- Closes the rear of a servo motor's stator, holds the fixed bearing and carries the encoder.
- Datum: the stator's rear face and the shaft axis; z rearward, angles from x.
- Stator: register bore 23.2 H7, 1.7 mm deep. Steel tubes end flush with the face at (−16.26, 16.26) and (16.26, −16.26); M3 screws pass through them.
- Bearing 19 × 6 mm, z 0.8 to 6.8; 40 N across, 76 N rearward. A plate clamps it from behind with M2 screws at radius 11.6, 45° and 225°.
- Encoder: 30.8 mm across, seat at z 6.5; M2 screws at radius 12.8, 0° and 180°; 2.5 mm dowels at radius 13, 120° and 305°.
- Cover: M2.5 screws at (±17, ±10.4). Its bosses, and its gasket on the face at z 6.5, leave a circle of 33.3 mm free.
- A hexagon key, 3.5 mm over its corners, passes along (16.26, 16.26) and (−16.26, −16.26).
- Takes heat from the coil ends, and itself reaches about 110 °C.
- Make 100,000 a year.

It must conduct heat, hold a bearing and take ten small holes and threads besides the two for the tie screws, so it is die-cast in aluminium A380 and then machined. Its flat front face lies on the stator and draws heat from the coil ends.

A spigot 23.18 mm across and 1.5 long centres it. The bearing's seat is turned to 19 mm, 5.7 deep, so the 6 mm bearing stands 0.3 mm proud and the plate always presses on it. Under the seat, a shoulder 2.3 mm thick leaves a 16.4 mm opening for the shaft.

The M2 holes are blind, drilled 5.4 mm into the 6.5 mm plate. Dowel holes are reamed to 2.48 mm for a press fit. A ring, 33.2 mm across and 2 high, locates gasket and cover.

Lugs reach out over the steel tubes. At the key's corners the outline falls back and stays 1.1 mm clear of the key.

CAD program (build123d, mm):

```python
"""Rear bracket. Its flat front face lies on the stator and takes the heat of the rear coil ends.

Here z counts from the motor's mounting face, so the stator's rear face is at z = 50, not 0.
"""

import math
from build123d import *

FLANGE = 40
BOLT_CIRCLE = 46
TIE_ANGLE = 135
LEAD_IN = 0.3
CAST_DRAFT = 2
M2, M2_5, M3 = 2, 2.5, 3
PITCH = {M2: 0.4, M2_5: 0.45, M3: 0.5}
CLEAR = {M2: 2.4, M2_5: 2.7, M3: 3.4}
BLIND_THREAD, BLIND_DRILL = 4.6, 5.4  # blind M2 holes
REAR_BEARING = (7, 19, 6, 10.8)  # 607, C 2.34 kN: 25,000 h at 3000 rpm under 40 N across and 76 N along
REAR_BEARING_Z = 50.8
REGISTER_D = 23.2
REGISTER_L = 1.5
REGISTER_PLAY = 0.02
BEARING_RELIEF_D = 16.4
BODY_END = 50
BRACKET_END = 56.5
BLOCK_W, BLOCK_TOP, ARC_R = 26, 21, 19.9
SIDE_H, SIDE_STEP, BOSS_X, BOSS_Y = 8.1, 0.8, 19.4, (12.8, 13.4)
TIE_LUG, TIE_LUG_R, TIE_SEAT_Z = 19.3, 3, 56
COVER_SCREW_X = 17
COVER_SCREW_Y = 10.4
SPIGOT_ID, SPIGOT_OD, SPIGOT_H = 31, 33.2, 2  # locating ring on the bracket
RETAINER_PCD = 23.2
RETAINER_ANGLE = 45
POST_R = 12.8
FOOT_ANGLES = (0, 180)
DOWEL_R = 13
DOWEL_ANGLES = (120, 305)
DOWEL_D = 2.5
DOWEL_FIT = 0.02
DOWEL_DEPTH = 3.8
DOWEL_DRILL = (2.3, 4.4)


def polar(radius, angle):
    return radius * math.cos(math.radians(angle)), radius * math.sin(math.radians(angle))


def slope(angle):
    return math.tan(math.radians(angle))


SPIGOT_R = (REGISTER_D - REGISTER_PLAY) / 2
TIE_AT = [polar(BOLT_CIRCLE / 2, TIE_ANGLE + a) for a in (0, 180)]
COVER_SCREWS = [(sx * COVER_SCREW_X, sy * COVER_SCREW_Y) for sx, sy in ((-1, 1), (-1, -1), (1, -1), (1, 1))]
RETAINER_SCREWS = [polar(RETAINER_PCD / 2, RETAINER_ANGLE + a) for a in (0, 180)]
CARRIER_SCREWS = [polar(POST_R, a) for a in FOOT_ANGLES]
DOWELS = [polar(DOWEL_R, a) for a in DOWEL_ANGLES]


def across(z):
    """The plane square to the shaft at z."""
    return Plane.XY.offset(z)


def half_section(points):
    """The section (radius, z) of a turned shape."""
    with BuildSketch(Plane.XZ) as s:
        Polygon(*points, align=None)
    return s.sketch


def drafted(outline, z_from, z_to, angle, tip_r=0):
    """The outline at z_from, drawn out to z_to and narrowing by the draft angle; tip_r rounds its far end."""
    with BuildPart() as p:
        extrude(across(z_from) * outline, z_to - z_from, dir=(0, 0, 1))
        draft(p.faces() - p.faces().filter_by(Plane.XY), across(z_from), angle if z_to > z_from else -angle)
        if tip_r:
            fillet(p.faces().sort_by(Axis.Z)[-(z_to > z_from)].edges(), tip_r)
    return p.part


def near(vertices, points):
    return [v for v in vertices if any(math.dist((v.X, v.Y), p) < 0.05 for p in points)]


def rear_outline(top=BLOCK_TOP, lugs=False):
    """Four blocks with arcs between them; the side blocks carry the cover screws, and lugs the tie screws."""
    step = [(FLANGE / 2, SIDE_H), (BOSS_X, SIDE_H + SIDE_STEP)]
    side = [(BOSS_X, -BOSS_Y[0]), *[(x, -y) for x, y in reversed(step)], *step, (BOSS_X, BOSS_Y[1])]
    with BuildSketch() as s:
        Circle(ARC_R)
        Rectangle(2 * TIE_LUG, 2 * TIE_LUG, mode=Mode.INTERSECT)
        Polygon(*side, *[(-x, -y) for x, y in side], align=None)
        with Locations((0, (top - FLANGE / 2) / 2)):
            RectangleRounded(BLOCK_W, top + FLANGE / 2, 1)
        fillet(near(s.vertices(), [(-BOSS_X, BOSS_Y[0]), (BOSS_X, -BOSS_Y[0])]), BOSS_X - COVER_SCREW_X)
        fillet(near(s.vertices(), [(BOSS_X, BOSS_Y[1]), (-BOSS_X, -BOSS_Y[1])]), 0.8)
        if lugs:
            with PolarLocations(TIE_LUG / math.sqrt(2), 2, TIE_ANGLE, rotate=False):
                RectangleRounded(TIE_LUG, TIE_LUG, TIE_LUG_R)
    return s.sketch


def tapped_hole(d, thread, drill):
    """A blind thread below z = 0, with the tap drill's run-on and point."""
    core = (d - PITCH[d]) / 2
    with BuildPart() as p:
        revolve(half_section([(0, 0), (0, -drill - core * slope(31)), (core, -drill), (core, -thread), (d / 2, -thread), (d / 2, 0)]), Axis.Z)
    return p.part


def dowel_hole():
    """Reamed below z = 0, with the drill's run-on and point."""
    seat, core, drill = (DOWEL_D - DOWEL_FIT) / 2, DOWEL_DRILL[0] / 2, DOWEL_DRILL[1]
    with BuildPart() as p:
        revolve(half_section([(0, 0), (0, -drill - core * slope(31)), (core, -drill), (core, -DOWEL_DEPTH), (seat, -DOWEL_DEPTH), (seat, 0)]), Axis.Z)
    return p.part


front, seat, relief = BODY_END - REGISTER_L, REAR_BEARING[1] / 2, BEARING_RELIEF_D / 2
inner, outer, top = SPIGOT_ID / 2, SPIGOT_OD / 2, BRACKET_END + SPIGOT_H
with BuildPart() as p:
    add(drafted(rear_outline(lugs=True), TIE_SEAT_Z, BODY_END, CAST_DRAFT))
    extrude(across(TIE_SEAT_Z) * rear_outline(), BRACKET_END - TIE_SEAT_Z)
    # register for the stator, and ring that locates the gasket and the cover
    revolve(half_section([(0, front), (SPIGOT_R - LEAD_IN, front), (SPIGOT_R, front + LEAD_IN), (SPIGOT_R, BODY_END), (0, BODY_END)]), Axis.Z)
    revolve(half_section([(inner, BRACKET_END), (outer, BRACKET_END), (outer, top - LEAD_IN), (outer - LEAD_IN, top), (inner + LEAD_IN, top), (inner, top - LEAD_IN)]), Axis.Z)
    # seat of the fixed bearing
    revolve(half_section([(0, front), (relief, front), (relief, REAR_BEARING_Z), (seat, REAR_BEARING_Z), (seat, BRACKET_END - LEAD_IN),
                          (seat + LEAD_IN, BRACKET_END), (0, BRACKET_END)]), Axis.Z, mode=Mode.SUBTRACT)
    with Locations(across(BRACKET_END)):
        with Locations(TIE_AT):
            Hole(CLEAR[M3] / 2)
        with Locations(COVER_SCREWS):
            Hole(M2_5 / 2)
        with Locations(DOWELS):
            add(dowel_hole(), mode=Mode.SUBTRACT)
        with Locations(RETAINER_SCREWS + CARRIER_SCREWS):
            add(tapped_hole(M2, BLIND_THREAD, BLIND_DRILL), mode=Mode.SUBTRACT)

result = p.part
```
